This part holds one spherical roller bearing, 70 x 125 x 31, beside a drive wheel, and keeps dirt out on the wheel's side. The same part serves both sides of the wheel: 240 a year.

Datum is the outer face of the support plate, which has a 145 mm saddle, open below, and is 19 mm thick. Inward of that face:
- The bearing's near-wheel side lies 21 mm in at one end of the shaft, and 18 mm in at the other, where it must be free to slide 3 mm each way.
- A shaft seal, 85 x 110 x 12, goes between bearing and wheel hub; the hub ends 39 mm in.

Four M10 bolts enter the plate on a 172 mm circle at 0, 60, 120 and 180 degrees. A cap closes the outside, and three more M10 screws at 90, 240 and 300 degrees must hold it when the housing is off the cart. Load is up to 29 kN across the shaft and 3 kN along it. The wheel's tyre, 244 mm inside, is pressed off over it.

One housing can serve both ends if its seat is longer than the bearing. I bore 125 mm for 41 mm, against a shoulder 21 mm inside the plate's face. The cap then decides whether the 31 mm bearing is clamped or slides.

The seal's 110 mm seat follows behind the shoulder, and the spigot ends 34 mm in, 5 mm short of the hub. The spigot is 144.85 mm across, so it enters the saddle freely and still has almost 10 mm of wall round the bearing.

The flange is 200 mm across, so the tyre passes over it, and 20 mm thick. Four 11 mm holes let the main bolts through, and three tapped M10 holes hold the cap.

I turn it from C45. The spigot is cut first; then, held on it, both seats are bored in one setting, so that seal and bearing run true to each other.

The model, in CadQuery:

```python
"""Bearing housing."""

import math
import cadquery as cq

CLEAR = {4: 4.5, 5: 5.5, 6: 6.6, 8: 9, 10: 11, 12: 13.5, 16: 17.5, 20: 22}  # clearance holes
BEARING_OD = 125
SEAL_OD = 110
HOUSING_D, HOUSING_IN, HOUSING_SEAT, FLANGE_D, FLANGE_T, CAP_PCD = 145, 34, 21, 200, 20, 172
HOUSING_BOLT_ANGLES, CAP_BOLT_ANGLES = (0, 60, 120, 180), (90, 240, 300)
LEAD_IN = 1


def ring(pcd, angles):
    return [(pcd / 2 * math.cos(math.radians(a)), pcd / 2 * math.sin(math.radians(a))) for a in angles]


HOUSING_HOLES, CAP_HOLES = ring(CAP_PCD, HOUSING_BOLT_ANGLES), ring(CAP_PCD, CAP_BOLT_ANGLES)

flange = cq.Workplane("XY").circle(FLANGE_D / 2).extrude(FLANGE_T).edges("%CIRCLE").chamfer(0.5)
spigot = (
    cq.Workplane("XY")
    .circle((HOUSING_D - 0.15) / 2)
    .extrude(-HOUSING_IN)
    .faces("<Z")
    .edges()
    .chamfer(LEAD_IN)
)

# bearing seat and seal bore, each with a lead-in
housing = (
    flange.union(spigot)
    .faces(">Z")
    .workplane(origin=(0, 0, 0))
    .cboreHole(SEAL_OD, BEARING_OD, FLANGE_T + HOUSING_SEAT)
)
housing = housing.faces(">Z").edges(cq.selectors.RadiusNthSelector(0)).chamfer(LEAD_IN)
housing = housing.faces("<Z").edges(cq.selectors.RadiusNthSelector(0)).chamfer(LEAD_IN)

# Four bolts pass through cap and housing into the support plate; three more keep the cap on when the wheel set is out.
result = (
    housing.faces(">Z")
    .workplane(origin=(0, 0, 0))
    .pushPoints(HOUSING_HOLES)
    .hole(CLEAR[10])
    .faces(">Z")
    .workplane(origin=(0, 0, 0))
    .pushPoints(CAP_HOLES)
    .hole(10)
)
```
